Twenty small valves under a feeder plate each send a pulse of air up to one feeder. The manifold joins them: it feeds all the valves from one 6 mm tube and passes each valve's outlet up into the plate. 400 a year.

From the plate's front edge (y) and underside (z = 0): the plate's inlets lie at y = 15, at 16 mm pitch, the outer two at x = ±152, each with an O-ring in a 5 mm seat. The valves are 12 wide and hang below. Their supply port is at y = 8, their outlet at y = 15, and their M2.5 screws at y = 3 and 21. A gasket seals both ports.

The opening in the deck is 336 wide. A cover below leaves 16.5 for the manifold's height. Air is at 6 bar, with up to four valves open at once. The tube's elbow has an M6 thread, is 11 wide and stands out 17 from the manifold's end. That is past the side of the opening, but in front of the deck, whose edge lies at y = 14.

The supply gallery is a 5 mm bore 320 mm long. Drilling that means going 64 diameters deep, so I have it extruded as part of the section, in aluminium 6063, and saw the bar to length. Its 19.6 mm² is more than four open 2.2 mm ports together, at 15.2 mm².

The section is 26 x 16 mm. Top and bottom are milled, because the O-rings and gaskets seal there. From below, each valve gets a short hole up into the gallery at y = 8 and one right through at y = 15. That leaves 3.4 mm of metal between gallery and outlet.

Both ends of the bore are threaded M6, one for the elbow and one for a plug.

At 6 bar an O-ring seat pushes with 12 N, so four make 47 N. Nine M2.5 screws hold the bar up: five from above at y = 4, and four from below at y = 21, sunk between the valves.

CAD program (CadQuery, mm):

```python
"""Manifold. A length of extruded section whose bore is the air gallery; both sealing faces are milled."""

import cadquery as cq

METRIC = {2: (0.4, 2.4, 4.4, 3.8, 1.5), 2.5: (0.45, 2.9, 5.2, 4.5, 2), 3: (0.5, 3.4, 6.5, 5.5, 2.5), 4: (0.7, 4.5, 8, 7, 3),
          5: (0.8, 5.5, 10, 8.5, 4), 6: (1, 6.6, 11, 10, 5), 8: (1.25, 9, 14.5, 13, 6), 12: (1.75, 13, 20, 18, 10)}
FEEDERS, FEEDER_PITCH = 20, 16
FEEDER_X = [(k - (FEEDERS - 1) / 2) * FEEDER_PITCH for k in range(FEEDERS)]
MANIFOLD_HALF, MANIFOLD_D, MANIFOLD_H, MANIFOLD_SCREWS = 160, 26, 16, [(x, 4) for x in (-157, -80, 0, 80, 157)]
MANIFOLD_UNDER_SCREWS = [(x, 21) for x in (-144, -48, 48, 144)]  # behind the port seals
GALLERY_D = 5
GALLERY_Y = 8
GALLERY_Z = -9
PORT_Y = 15
VALVE_SCREW_Y = (3, 21)
UP, DOWN = 1, -1


def rounds(z, points, way, d, length):
    """Cylinders that start at the points and run that way."""
    return cq.Workplane("XY", origin=(0, 0, z)).pushPoints(points).circle(d / 2).extrude(way * length)


def tapped(body, z, points, way, m, depth):
    """Blind threads, the tap drill going three pitches deeper."""
    pitch = METRIC[m][0]
    return (
        body.cut(rounds(z, points, way, m, depth))
        .cut(rounds(z, points, way, m - pitch, depth + 3 * pitch))
    )


def cleared(body, z, points, way, m, depth, sink):
    """Clearance holes for screws, counterbored by sink."""
    return (
        body.cut(rounds(z, points, way, METRIC[m][1], depth))
        .cut(rounds(z, points, way, METRIC[m][2], sink))
    )


bar = (
    cq.Workplane("XY")
    .box(2 * MANIFOLD_HALF, MANIFOLD_D, MANIFOLD_H)
    .translate((0, MANIFOLD_D / 2, -MANIFOLD_H / 2))
)

gallery = cq.Workplane("YZ").center(GALLERY_Y, GALLERY_Z).circle(GALLERY_D / 2).extrude(MANIFOLD_HALF, both=True)
bar = bar.cut(gallery)
for end, depth in ((-MANIFOLD_HALF, 6), (MANIFOLD_HALF, -6)):
    bar = bar.cut(cq.Workplane("YZ", origin=(end, GALLERY_Y, GALLERY_Z)).circle(6 / 2).extrude(depth))

bar = bar.cut(rounds(-MANIFOLD_H, [(x, GALLERY_Y) for x in FEEDER_X], UP, 2.2, MANIFOLD_H + GALLERY_Z))
bar = bar.cut(rounds(-MANIFOLD_H, [(x, PORT_Y) for x in FEEDER_X], UP, 2.2, MANIFOLD_H))
bar = tapped(bar, -MANIFOLD_H, [(x, y) for x in FEEDER_X for y in VALVE_SCREW_Y], UP, 2.5, 5)
bar = tapped(bar, 0, MANIFOLD_SCREWS, DOWN, 2.5, 4.7)
bar = cleared(bar, -MANIFOLD_H, MANIFOLD_UNDER_SCREWS, UP, 2.5, MANIFOLD_H, 5)

result = bar
```
